Bottom rail for a glazed bookcase door, 18 mm thick, dark polished. It holds the lock and both knobs.

Datums: door centreline, bottom edge, back. The stile shoulders are at ±373 mm, with central mortises 6 mm wide and 14.5 deep. Five glazing bars arrive at 0, ±125 and ±250 mm, with stub tenons 6 mm long and thick; their webs are 4 mm wide. Panes go in from behind, against a 3 mm wide moulded lip that starts 12 mm from the back.

The lock's plate is 52 x 27 x 1.5 mm, its body 24 wide and 9 deep, its barrel 16 mm, 15 mm up; its screws are at ±19. The bolt leaves downwards. M4 screws hold the knobs from behind at ±288, 15 mm up. Magnets of 10 x 4 mm sit in the back at ±330, 9.5 mm up.

The locked door, held at ±405 mm, takes a 150 N pull at the knobs. 300 a year.

Nearly everything here is cut into one 38 x 18 mm mahogany section, planed, cut to 774 mm over its 14 mm tenons, then routed and drilled from the back and the inner edge.

The lock sits in two steps: a 53 mm wide recess 1.5 mm deep for its plate, and a 25 mm pocket 9.5 mm deep for its body. Both are open at the bottom for the bolt. A 16.5 mm hole lets the barrel through.

This is the weak section, since the middle glazing bar's mortise ends only 1 mm above the pocket. Two pulls of 75 N, 117 mm inside the supports, give 8,800 N·mm. On the remaining 455 mm³ of section modulus that is about 19 N/mm², which mahogany carries.

The bar mortises are 6.5 mm deep with rounded ends, as a router leaves them. The knob holes are countersunk behind, so no screw head stands proud.

The model, in CadQuery:

```python
"""Lock rail."""

import cadquery as cq

WIDTH = 868
POST_W = 24
PLAY = 0.5
FLOOR_TOP = 22
SIDE_GAP = 2
SILL_GAP = 1.5
FRAME = 38
BAR = 10
OVOLO = 4
OVOLO_STEP = 1
COLUMNS = 6
DOOR_T, REBATE, TENON, STUB = 18, 3, 14, 6  # thickness and joints
KNOB_X = 288
KNOB_Z = 15
MAGNET_D = 10
MAGNET_T = 4
MAGNET_X = 330
DOOR_W = WIDTH - 2 * POST_W - 2 * SIDE_GAP
LAYER, SHOULDER, WEB = DOOR_T / 3, FRAME - REBATE, BAR - 2 * REBATE
LIGHT_W = (DOOR_W - 2 * FRAME + BAR) / COLUMNS
BAR_X = [(i - COLUMNS / 2) * LIGHT_W for i in range(1, COLUMNS)]
BARREL_D = 16
LOCK_W, LOCK_H, LOCK_T, LOCK_R, LOCK_PLATE_W, LOCK_PLATE_T, LOCK_SCREW_X = 24, 27, 9, 3, 52, 1.5, 19
HANDS = (-1, 1)


def mitre_notch(x):
    """Takes the ovolo away where another member's ovolo meets it."""
    return (
        cq.Workplane("XY", origin=(x, SHOULDER, 0))
        .polyline([(-WEB / 2, 0), (WEB / 2, 0), (BAR / 2, REBATE), (-BAR / 2, REBATE)])
        .close()
        .extrude(DOOR_T)
    )


def bores(points, d, depth, z=0):
    """Flat-bottomed holes, drilled upwards from height z."""
    return cq.Workplane("XY", origin=(0, 0, z)).pushPoints(points).circle(d / 2).extrude(depth)


def lock_recess(width, depth, play=0):
    return (
        cq.Workplane("XY")
        .box(width + 2 * play, LOCK_H + play, depth, centered=(True, False, False))
        .edges("|Z and >Y")
        .fillet(LOCK_R + play)
    )


corner = DOOR_W / 2 - SHOULDER

# moulded strip with its ovolo and rebate
rail = (
    cq.Workplane("YZ")
    .moveTo(0, 0)
    .lineTo(SHOULDER, 0)
    .lineTo(SHOULDER, 2 * LAYER)
    .lineTo(FRAME, 2 * LAYER)
    .lineTo(FRAME, DOOR_T - OVOLO)
    .tangentArcPoint((SHOULDER, DOOR_T - OVOLO_STEP), relative=False)
    .lineTo(SHOULDER, DOOR_T)
    .lineTo(0, DOOR_T)
    .close()
    .extrude(corner + TENON, both=True)
)

# ovolo mitred at the glazing bars and at both corners
for x in BAR_X:
    rail = rail.cut(mitre_notch(x))
for s in HANDS:
    rail = rail.cut(
        cq.Workplane("XY")
        .polyline([
            (s * corner, SHOULDER),
            (s * (corner + SHOULDER), SHOULDER),
            (s * (corner + SHOULDER), FRAME),
            (s * (corner - REBATE), FRAME),
        ])
        .close()
        .extrude(DOOR_T)
    )

# mortises for the glazing bars
rail = rail.cut(
    cq.Workplane("XZ", origin=(0, SHOULDER, 0))
    .pushPoints([(x, DOOR_T / 2) for x in BAR_X])
    .slot2D(WEB + LAYER, LAYER)
    .extrude(STUB + PLAY)
)

# cheeks of the tenons
rail = rail.cut(
    cq.Workplane("XY")
    .pushPoints([(s * (corner + TENON / 2), FRAME / 2) for s in HANDS])
    .rect(TENON, FRAME)
    .extrude(LAYER)
)
rail = rail.cut(
    cq.Workplane("XY", origin=(0, 0, 2 * LAYER))
    .pushPoints([(s * (corner + TENON / 2), FRAME / 2) for s in HANDS])
    .rect(TENON, FRAME)
    .extrude(LAYER)
)

# countersunk knob holes
back = cq.Workplane(cq.Plane(origin=(0, KNOB_Z, 0), xDir=(1, 0, 0), normal=(0, 0, -1)))
rail = rail.copyWorkplane(back).pushPoints([(s * KNOB_X, 0) for s in HANDS]).cskHole(4.5, 9.2, 90)

# magnets and lock screws
rail = rail.cut(bores([(s * MAGNET_X, FLOOR_TOP / 2 - SILL_GAP) for s in HANDS], MAGNET_D + 0.1, MAGNET_T))
rail = rail.cut(bores([(s * LOCK_SCREW_X, KNOB_Z) for s in HANDS], 2.1, 12, LOCK_PLATE_T))

# lock
rail = rail.cut(lock_recess(LOCK_PLATE_W, LOCK_PLATE_T, PLAY))
rail = rail.cut(lock_recess(LOCK_W, LOCK_T + PLAY, PLAY))
rail = rail.cut(bores([(0, KNOB_Z)], BARREL_D + PLAY, DOOR_T))

result = rail
```
